How far a dividing head's spindle enters its 1:4 conical bearing is set by one ring behind the spindle's collar, and that distance must be adjustable by hundredths of a millimetre at assembly and again after wear. The ring lies in a recess of the housing, 99.5 mm across and 2 mm deep; measured from the recess floor, the steel collar runs on it at 4 mm, and the spindle passing through is up to 83 mm across. With the spindle upright it carries 500 N of work plus the spindle's own weight, turning by hand below 30 rpm, with oil from a can once a shift arriving at its inner edge; 1,000 are needed a year.

A separate ring can be ground thinner without touching housing or spindle. On a 1:4 cone, taking 0.04 mm off its thickness closes the bearing by 0.04 x 0.25 = 0.01 mm on the diameter.

I turn it in tool steel O1, harden it to 56 HRC against wear and grind both faces flat. The face is about 2,000 mm², so 500 N of work presses with only 0.25 MPa.

The 85 mm bore stands 1 mm clear of the spindle all round, and the 99 mm outside has 0.25 mm a side in the recess. The ring therefore sets the axial position only and leaves centring to the cone. At 4 mm thick it stands 2 mm out of the recess, which keeps the collar off the housing.

Four grooves, 3 mm wide and 0.5 mm deep, run right across the front face and carry oil outward from the inner edge. Regrinding the plain back keeps their depth.

CAD program (FreeCAD, mm):

```python
"""Thrust spacer. Ground to suit when it is fitted, and again after wear, so that the cone just seats."""

import FreeCAD as App
import Part
from FreeCAD import Vector

SPACER, SPACER_GROOVES = (85, 99, 4), (4, 3, 0.5)  # bore, outside, thickness; number, width and depth of its oil grooves


def make_ring(bore, outside, thickness):
    ring = Part.makeCylinder(outside / 2, thickness)
    return ring.cut(Part.makeCylinder(bore / 2, thickness))


count, width, depth = SPACER_GROOVES
spacer = make_ring(*SPACER)
groove = Part.makeBox(SPACER[1] / 2, width, depth, Vector(SPACER[1] / 4, -width / 2, SPACER[2] - depth))
for i in range(count):
    spacer = spacer.cut(groove.rotated(Vector(0, 0, 0), Vector(0, 0, 1), i * 360 / count))

result = spacer
Part.show(result)
```
